- The cylindrical middle of a turbo pump's casing, between a foot flange and an inlet head, both of 304.
- Datum: the foot's upper face, 260 mm outside, with a centring recess of 255 mm, 2 mm deep.
- The head's lower face is 155 mm above it and also 260 mm outside. A pilot on the head, 249.9 mm across, reaches 4 mm down into this part.
- Inside stands a stack of blade rings, 249.8 mm across. This part centres them round a rotor that has 1 mm of air at its tips.
- High vacuum inside, room air outside; baked at up to 120 °C.
- Worst case: the rotor seizes or bursts at full speed. The torque reaches 6.3 kN m, and fragments leave at up to 324 m/s. They must stay inside.
- 120 casings a year.

Turning this hollow shell from solid would waste nearly all of the bar, so it is cut from 304 plate, rolled and closed by one welded seam.

A rolled tube isn't round enough for blade rings with 0.1 mm of play all round. The shell is therefore bored to 250 mm only after it has been welded to foot and head, which also removes the distortion from welding. The exception is its top 5 mm, which are bored to 250 mm before the weld: the head's pilot has to enter there, and then keeps the tool out. A turned spigot at the lower end, 254.9 mm across and 2 mm long, centres it in the foot for that weld.

The wall is 5 mm. Air pressure loads it with only 0.101 x 130 / 5 = 2.6 MPa, and the crash torque with 6.3 x 10⁶ / (2π x 127.5² x 5) = 12 MPa of shear. The rest of its strength is there for fragments. Stainless steel suits this because it stretches a long way before it tears. Containment is still to be tested.

The outside is painted, and the vacuum side stays bare.

The model, in FreeCAD:

```python
"""Casing shell. The welded casing is bored, and faced at the foot's underside and at the end of the head's pilot, in one setting."""

import FreeCAD as App
import Part
from FreeCAD import Vector

SLIP = 0.1
CASING_OUTSIDE = 260
CASING_BORE = 250
CASING_LENGTH = 155
CASING_SPIGOT_OUTSIDE = 255
CASING_SPIGOT_LENGTH = 2

foot = Vector(0, 0, -CASING_SPIGOT_LENGTH)

casing = Part.makeCylinder(CASING_OUTSIDE / 2, CASING_LENGTH)
spigot = Part.makeCylinder((CASING_SPIGOT_OUTSIDE - SLIP) / 2, CASING_SPIGOT_LENGTH, foot)
bore = Part.makeCylinder(CASING_BORE / 2, CASING_SPIGOT_LENGTH + CASING_LENGTH, foot)

piece = casing.fuse(spigot).cut(bore).removeSplitter()

result = piece
Part.show(result)
```
